A small driverless cart has a frame of 25 mm square rails. This upright stands at each rear corner and ties the rails together. Heights are from its foot.

- Two top rails, mitred together at the corner, rest on its upper end, at 340 mm.
- Two waist rails meet it, centred at 107.5 mm: one on its front face, one on its inner face.
- A thin cover plate is screwed to its rear face with M5 at 12.5 and 82.5 mm, and a switch panel with M5 at 249 and 319 mm, all on the centreline. Both must lie flat, and nobody can reach behind the screws.
- Worst load: 500 N straight down, if the whole cargo leans on one corner.
- Dry hall, scraped by trolleys and wiped wet; scratches must not rust.
- 80 a year.

The rails are 25 mm square, so I take 25 x 25 x 1.5 tube of the same width; the faces come flush and weld easily. Stainless 304 needs no paint that a trolley could scrape off.

Strength is no issue: about 125 mm² of steel, left beside a screw hole, sees some 4 MPa under 500 N. The wall is set by welding and by the screws. 1.5 mm is too thin for a useful M5 thread and the inside is closed to a spanner, so each screw gets a blind rivet nut in a 7 mm hole. The holes are countersunk to 8.2 mm, which sinks the nuts' heads and lets plate and panel lie flat.

Both ends are sawn square at 340 mm. The foot stays open, so welding gas escapes there and the post needs no vent hole.

The part in CadQuery (millimetres):

```python
"""Rear post. It lies along x with its middle at the origin: the foot is at x = -170, and the rear face looks to +z.

The heights below are taken from the floor, which is 35 under the foot.
"""

import cadquery as cq

TUBE, TUBE_WALL, TUBE_R = 25, 1.5, 2.5  # square stainless tube
FLOOR_GAP, WAIST, FRAME_TOP = 35, 155, 400  # underside of the frame, top of the waist rails, top of the frame
LOW_Z = FLOOR_GAP + TUBE / 2
WAIST_Z = WAIST - TUBE / 2
POST_L = FRAME_TOP - TUBE - FLOOR_GAP
POST_Z = FLOOR_GAP + POST_L / 2
RIVET_HOLE = {4: 6, 5: 7}  # holes for blind rivet nuts, by thread
RIVET_HEAD = 0.6  # depth of their countersunk heads
REAR_SCREWS = (LOW_Z, WAIST_Z - TUBE)  # the cover plate's screws, heights above the floor
PANEL_Z = 319
PANEL_SCREWS = 70

REAR_POST = [(z - POST_Z, 0) for z in (*REAR_SCREWS, PANEL_Z - PANEL_SCREWS / 2, PANEL_Z + PANEL_SCREWS / 2)]

bore = (
    cq.Workplane("XY")
    .box(POST_L, TUBE - 2 * TUBE_WALL, TUBE - 2 * TUBE_WALL)
    .edges("|X")
    .fillet(TUBE_R - TUBE_WALL)
)
tube = cq.Workplane("XY").box(POST_L, TUBE, TUBE).edges("|X").fillet(TUBE_R).cut(bore)

result = (
    tube.copyWorkplane(cq.Workplane("XY", origin=(0, 0, TUBE / 2)))
    .pushPoints(REAR_POST)
    .cskHole(RIVET_HOLE[5], RIVET_HOLE[5] + 2 * RIVET_HEAD, 90, depth=2 * TUBE_WALL)
)
```
